Please design the tail bumper of a walk-behind lifter. It closes the chassis at the back and takes the knocks when the machine reverses: 134 kg at 0.3 m/s.

The datum is the point on the centre line level with the side rails' rear bends; heights are from the floor. The rails' outsides are 250 mm from the centre. From the bends they turn inward at 49 degrees to the machine's length, and stop after 42 mm. They reach from 20 to 105 mm up. The bumper carries that line on round the tail, to 80 mm behind the datum at most.

The deck's top is 105 mm up, and its rear edge 72 mm back. At the corners its edge runs 3 mm inside the line of the rails' outsides. It has M4 threads 65 mm back, at the centre and 120 mm each side. A 1.5 mm sheet screen shares those screws, on top. Two chassis walls end 73.5 mm back, 104 to 107 mm each side, from 45 to 101 mm up. A glued guard needs a flat face 68 mm long on each corner. 200 a year.

The knock is 0.5 × 134 × 0.3² = 6 J. It falls on a thin, exposed piece, so I take 2 mm DC01 steel, cut by laser, bent four times and powder coated.

The tail face stands 76 mm behind the datum. Its inside is then 0.5 mm from the two wall ends, so a hard push in line with them goes into the chassis after half a millimetre of give. Midway between them, below the deck, only the flanged sheet resists, and the full knock against something narrow can dent it.

A top flange 24 mm wide lies on the deck and takes the three screws through 4.5 mm holes. A lower flange 16 mm wide stiffens the free edge. Both stop 150 mm each side of the centre, clear of the corner bends.

The two wings continue the rails' line at 49 degrees and end 0.5 mm short of them. Each is 73 mm long, enough for the guard. The wings' lower edge falls from 40 mm at the tail to 20 mm at the rails.

The part in CadQuery (millimetres):

```python
"""Bumper."""

import math
import cadquery as cq

CLEARANCE = {3: 3.4, 4: 4.5, 5: 5.5, 6: 6.6, 8: 9}

HALF_WIDTH = 250
TAIL = -76
RAIL_LOW, RAIL_TOP = 20, 105
CORNER_ANGLE = 49  # of the cut-off rear corners
CORNER_LENGTH = -TAIL / math.cos(math.radians(CORNER_ANGLE))
RAIL_TAIL = 42  # how far a side rail runs round the corner


def corner(along, inset=0):
    """A point of the left rear corner, measured from the side rail's bend and in from its outside."""
    c, s = math.cos(math.radians(CORNER_ANGLE)), math.sin(math.radians(CORNER_ANGLE))
    return -along * c + inset * s, HALF_WIDTH - along * s - inset * c


BUMPER_T, BUMPER_LOW, BUMPER_FLANGE, BUMPER_FLANGE_HALF = 2, 40, 24, 150
BUMPER_HEM = 16  # the lower flange
BUMPER_WING = CORNER_LENGTH - RAIL_TAIL - 0.5
BUMPER_BOLTS = [(-65, y) for y in (-120, 0, 120)]

top, heel = RAIL_TOP + BUMPER_T, corner(CORNER_LENGTH)
inner, outer = BUMPER_T, 2 * BUMPER_T  # bend radii
bend_angle = 90 - CORNER_ANGLE
start = outer * math.tan(math.radians(bend_angle / 2))  # from the sharp corner to the end of its bend


def bend(radius, angle):
    """A point of the left corner's bend, so many degrees round from the back."""
    a = math.radians(angle)
    return TAIL + outer - radius * math.cos(a), heel[1] - start + radius * math.sin(a)


# back with its upper and lower flanges
flanges = (
    cq.Workplane("XZ", origin=(0, BUMPER_FLANGE_HALF, 0))
    .moveTo(TAIL + BUMPER_HEM, BUMPER_LOW)
    .lineTo(TAIL + outer, BUMPER_LOW)
    .tangentArcPoint((-outer, outer))
    .lineTo(TAIL, top - outer)
    .tangentArcPoint((outer, outer))
    .lineTo(TAIL + BUMPER_FLANGE, top)
    .lineTo(TAIL + BUMPER_FLANGE, top - BUMPER_T)
    .lineTo(TAIL + outer, top - BUMPER_T)
    .tangentArcPoint((-inner, -inner))
    .lineTo(TAIL + BUMPER_T, BUMPER_LOW + outer)
    .tangentArcPoint((inner, -inner))
    .lineTo(TAIL + BUMPER_HEM, BUMPER_LOW + BUMPER_T)
    .close()
    .extrude(2 * BUMPER_FLANGE_HALF)
)

# left half of the back between the flange bends, with the corner's bend
back = (
    cq.Workplane("XY", origin=(0, 0, BUMPER_LOW + outer))
    .moveTo(TAIL, 0)
    .lineTo(*bend(outer, 0))
    .threePointArc(bend(outer, bend_angle / 2), bend(outer, bend_angle))
    .lineTo(*bend(inner, bend_angle))
    .threePointArc(bend(inner, bend_angle / 2), bend(inner, 0))
    .lineTo(TAIL + BUMPER_T, 0)
    .close()
    .extrude(top - BUMPER_LOW - 2 * outer)
)

# left wing, with a sloping lower edge
c, s = math.cos(math.radians(CORNER_ANGLE)), math.sin(math.radians(CORNER_ANGLE))
wing = (
    cq.Workplane(cq.Plane(origin=(heel[0], heel[1], 0), xDir=(c, s, 0), normal=(s, -c, 0)))
    .polyline([
        (start, BUMPER_LOW + (RAIL_LOW - BUMPER_LOW) * start / BUMPER_WING),
        (BUMPER_WING, RAIL_LOW),
        (BUMPER_WING, RAIL_TOP),
        (start, RAIL_TOP),
    ])
    .close()
    .extrude(BUMPER_T)
)

bolts = (
    cq.Workplane("XY", origin=(0, 0, top))
    .pushPoints(BUMPER_BOLTS)
    .circle(CLEARANCE[4] / 2)
    .extrude(-BUMPER_T)
)

left = back.union(wing)
result = flanges.union(left).union(left.mirror("XZ")).cut(bolts)
```
